This is the removable cover along the upper right edge of a mower's body, 500 a year, which holds the side grille and takes the pull of the hood's latch. With x forward from the machine's middle, y to the right and z up, it lies on a side that leans in 9° from y 412 at z 345 and on a ledge at z 540.5. M5 threads wait at x −327, z 416 and x 358, z 456 on the side, and at x −237 and 147, y 363 on the ledge. The grille, with its top edge at z 526, hangs behind it on M4 screws at x −289, z 422; x −30, z 517; and x 273, z 456. The hood's edge is at y 316, and its rear slopes from x −341 at z 542 to x −358 at z 511; there, at y 337 and z 526, a welded hook is drawn inward, 8 mm off the sheet, by a latch rated at 1,600 N. Ahead of the cover, the nose slopes down along the side from x 251 at z 540.5 to x 406 at z 441. Behind the cover stands the cabinet, whose front edge runs from x −339 at z 345 to x −357 at its roof, z 508; below the cover's rear foot, the side plate's edge rises forward at 29° from x −339, z 352.

Three faces meet at the rear corner, so I start from the top strip and bend the other two down from it: the long side band, and a short tail that continues the hood's rear slope. The joint between band and tail is drawn as an open corner seam, which must be welded shut. The sheet is 1.52 mm DC01, bent at 2 mm inside radius.

The top strip stops at y 318, 2 mm from the hood, and lies level with it at z 542. The hook is welded to a plate on the tail, and its pull runs along the tail and top strip, where thin sheet is stiff. But the latch draws 8 mm off the sheet, and at 1,600 N that tips the hook with 12.8 N m; even halved between the hook's two sides, it would put 6,400 / (35 × 1.52² / 6) = 475 MPa in the bare 35 mm deep tail, and DC01 yields at 280 MPa at most. So the plate is 3.04 mm S235, 58 mm wide and 30 mm high, welded to the tail all round. Plate and tail together see at most 12,800 / (30 × 4.56² / 6) = 123 MPa. The plate starts at y 321, clear of the hood's edge, and ends at y 379, 2 mm short of the band's seam and 1 mm below the top bend, so that the tipping goes into the folded corner and not into bare sheet. The hook is a part of its own; its designer is asked to take 3 mm off its foot, so that it still meets the latch. The pull also passes 11 mm below the top strip, from which alone the tail hangs while its seam is open, and bends that strip with 17.6 N m: even spread over 100 mm of it, 17,600 / (100 × 1.52² / 6) = 457 MPa. So the seam between tail and band must be welded over its whole length and ground flush before the plate goes on; the pull then crosses it at 1,600 / (33 × 1.52) = 32 MPa into the band, which bears on the body's side.

The band's window has its top edge at z 507, so the band covers 19 mm of the grille and hides its rim. The M5 screws get 7 mm holes, which leaves 2 mm of play to line the cover up with the hood. The M4 holes are 4.8 mm.

CAD program (OpenSCAD, mm):

```openscad
// Trim right. Here y points left, not right as in the brief, so the finished part lies at negative y.

$fn = 96;
eps = 0.01;

SKIN = 1.52;
SHEET = 3.04;
SKIN_R = 2;
EDGE_BREAK = 0.25;  // large blanks are brushed on both faces before they are bent
RELIEF = 0.7;  // a bend stops short of the corner where it meets another
SEAM = 0.1;
CLEAR_4 = 4.8;  // screw clearance holes
CLEAR_6 = 7;
HALF = 412;  // half width; above the knee the sides lean in
KNEE_Z = 345;
LEAN = 9;
PLATE_REAR_X = -339;
EAR_FOOT_Z = 352;
ROOF_X = -357;
ROOF_Z = 508;
DECKLINE_Z = 542;  // top of the trims and of the hood's margins
TRIM_Y = 318;
HINGE_X = 337;
HINGE_Z = 516;
NOSE_TIP = [506, 206, 401];
NOSE_TOP_Y = 133;
TRIM_TIP = [406, 441];
TRIM_WINDOW = [[286, 426], [286, 437], [171, 507], [-245, 507], [-262, 398]];
TRIM_SCREWS = [[-327, 416], [358, 456]];
TRIM_TOP_SCREWS = [-237, 147];
TRIM_TOP_Y = 363;
GRILLE_SCREWS = [[-289, 422], [-30, 517], [273, 456]];
HOOD_Z = 610;
HOOD_REAR_X = -303;
HOOD_REAR_LEAN = 29;
LATCH_Z = 526;
HOOK_PLATE = [58, 30, SHEET];  // under the latch's hook, between the hood's edge and the band
HOOK_PLATE_Y = 350;
HOOD_SKIRT_Z = ROOF_Z + 3;

function unit(v) = v / norm(v);

// Planes are [point, normal].
function buttock(y) = [[0, y, 0], [0, 1, 0]];
function level(z) = [[0, 0, z], [0, 0, 1]];

// The corner where three planes meet.
function meet(a, b, c) =
    (cross(b[1], c[1]) * (a[1] * a[0])
     + cross(c[1], a[1]) * (b[1] * b[0])
     + cross(a[1], b[1]) * (c[1] * c[0])) / (a[1] * cross(b[1], c[1]));

function side_y(z) = HALF - (z - KNEE_Z) * tan(LEAN);
function on_side(x, z, proud = 0) = [x, side_y(z) + proud / cos(LEAN), z];

// The rising rear edge of the side plate's ear.
function ear_z(x) = EAR_FOOT_Z + (x - PLATE_REAR_X) * tan(29);

// The cabinet's slanted front edge.
function roof_edge_x(z) = PLATE_REAR_X + (z - KNEE_Z) * (ROOF_X - PLATE_REAR_X) / (ROOF_Z - KNEE_Z);

// Corners of a facet after each edge has moved inward by its own distance.
function corners(facet, out, back) = [
    for (m = [0 : len(facet) - 1])
        let (
            n = len(facet),
            before = (m + n - 1) % n,
            p = facet[m],
            u = cross(out, unit(p - facet[before])),
            v = cross(out, unit(facet[(m + 1) % n] - p)),
            du = back[before],
            dv = back[m],
            k = u * v
        )
        p + (u * (du - dv * k) + v * (dv - du * k)) / (1 - k * k)
];

// Setback of a bent edge, and of an open corner seam.
function bend_back(turn) = (SKIN_R + SKIN) * tan(turn / 2);
function seam_back(turn) = SKIN * tan(turn / 2) + SEAM;

// A flat behind its outer facet, seen counterclockwise from outside.
// Edges in bent run into a bend; the others are cut and broken on both faces.
module flat(facet, out, back, bent) {
    n = len(facet);
    is_bent = [for (m = [0 : n - 1]) len([for (b = bent) if (b == m) b]) > 0];
    rim = corners(facet, out, [for (m = [0 : n - 1]) is_bent[m] ? back[m] - eps : back[m]]);
    face = corners(facet, out, [for (m = [0 : n - 1]) is_bent[m] ? back[m] - eps : back[m] + EDGE_BREAK]);
    polyhedron(
        points = [
            for (p = face) p,
            for (p = rim) p - out * EDGE_BREAK,
            for (p = rim) p - out * (SKIN - EDGE_BREAK),
            for (p = face) p - out * SKIN
        ],
        faces = [
            [for (m = [n - 1 : -1 : 0]) m],
            for (k = [0 : 2], m = [0 : n - 1])
                [k * n + m, k * n + (m + 1) % n, (k + 1) * n + (m + 1) % n, (k + 1) * n + m],
            [for (m = [0 : n - 1]) 3 * n + m]
        ]
    );
}

// A bend along the outer edge p-q of a flat; its relieved ends are broken.
module bend(p, q, out, turn, break_p = 0, break_q = 0) {
    way = unit(q - p);
    side = cross(way, out);
    o = p - out * (SKIN_R + SKIN);
    length = norm(q - p);
    multmatrix([
        [out[0], side[0], way[0], o[0]],
        [out[1], side[1], way[1], o[1]],
        [out[2], side[2], way[2], o[2]],
        [0, 0, 0, 1]
    ])
        rotate_extrude(angle = turn)
            hull() {
                translate([SKIN_R, break_p])
                    square([SKIN, length - break_p - break_q]);
                translate([SKIN_R + EDGE_BREAK, 0])
                    square([SKIN - 2 * EDGE_BREAK, length]);
            }
}

module hole(d, depth = SHEET + 1) {
    cylinder(d = d, h = 2 * depth, center = true);
}

module side_holes(places, d) {
    for (s = places)
        translate(on_side(s[0], s[1], SKIN))
            rotate([LEAN - 90, 0, 0])
                hole(d);
}

// Outward directions of the three flats
UP = [0, 0, 1];
SIDE_OUT = [0, cos(LEAN), sin(LEAN)];
REAR_OUT = [-cos(HOOD_REAR_LEAN), 0, sin(HOOD_REAR_LEAN)];

HINGE = [HINGE_X, NOSE_TOP_Y, HINGE_Z];
TIP = on_side(TRIM_TIP[0], TRIM_TIP[1]);
HOOD_BACK = [[HOOD_REAR_X, 0, HOOD_Z], REAR_OUT];
WING_OUT = unit(cross(NOSE_TIP - HINGE, TIP - HINGE));

face = [on_side(0, KNEE_Z, SKIN), SIDE_OUT];
top = level(DECKLINE_Z);
front = [HINGE + WING_OUT, WING_OUT];

crown = meet(face, top, front);
heel = meet(face, top, HOOD_BACK);
inner_heel = meet(buttock(TRIM_Y), top, HOOD_BACK);
hip = meet(face, level(HOOD_SKIRT_Z), HOOD_BACK);
leg = [[-283, ear_z(-283) + 4], [roof_edge_x(EAR_FOOT_Z + 4), EAR_FOOT_Z + 4]];

band = [
    crown,
    for (s = concat([TRIM_TIP], TRIM_WINDOW, leg)) on_side(s[0], s[1], SKIN),
    hip,
    heel
];
cap = [crown, heel, inner_heel, meet(buttock(TRIM_Y), top, front)];
tail = [heel, hip, meet(buttock(TRIM_Y), level(HOOD_SKIRT_Z), HOOD_BACK), inner_heel];

side_turn = 90 - LEAN;
rear_turn = 90 - HOOD_REAR_LEAN;
seam_turn = acos(SIDE_OUT * REAR_OUT);

cap_back = [bend_back(side_turn), bend_back(rear_turn), 0, 0];
band_back = [0, 0, 0, 0, 0, 0, 0, 0, 0, seam_back(seam_turn), bend_back(side_turn)];
tail_back = [seam_back(seam_turn), 0, 0, bend_back(rear_turn)];

module folded() {
    flat(cap, UP, cap_back, [0, 1]);
    flat(band, SIDE_OUT, band_back, [10]);
    flat(tail, REAR_OUT, tail_back, [3]);

    c = corners(cap, UP, cap_back);
    bend(c[0], c[1] - RELIEF * unit(c[1] - c[0]), UP, side_turn, break_q = EDGE_BREAK);
    bend(c[1] + RELIEF * unit(c[2] - c[1]), c[2], UP, rear_turn, break_p = EDGE_BREAK);
}

module trim_left() {
    difference() {
        union() {
            folded();
            // welded to the tail all round; keeps the hook from tipping
            translate(meet(HOOD_BACK, level(LATCH_Z), buttock(HOOK_PLATE_Y)))
                rotate([0, HOOD_REAR_LEAN - 90, 0])
                    translate([-HOOK_PLATE[1] / 2, -HOOK_PLATE[0] / 2, -eps])
                        cube([HOOK_PLATE[1], HOOK_PLATE[0], HOOK_PLATE[2] + eps]);
        }
        side_holes(TRIM_SCREWS, CLEAR_6);
        for (x = TRIM_TOP_SCREWS)
            translate([x, TRIM_TOP_Y, DECKLINE_Z])
                hole(CLEAR_6);
        side_holes(GRILLE_SCREWS, CLEAR_4);
    }
}

mirror([0, 1, 0])
    trim_left();
```
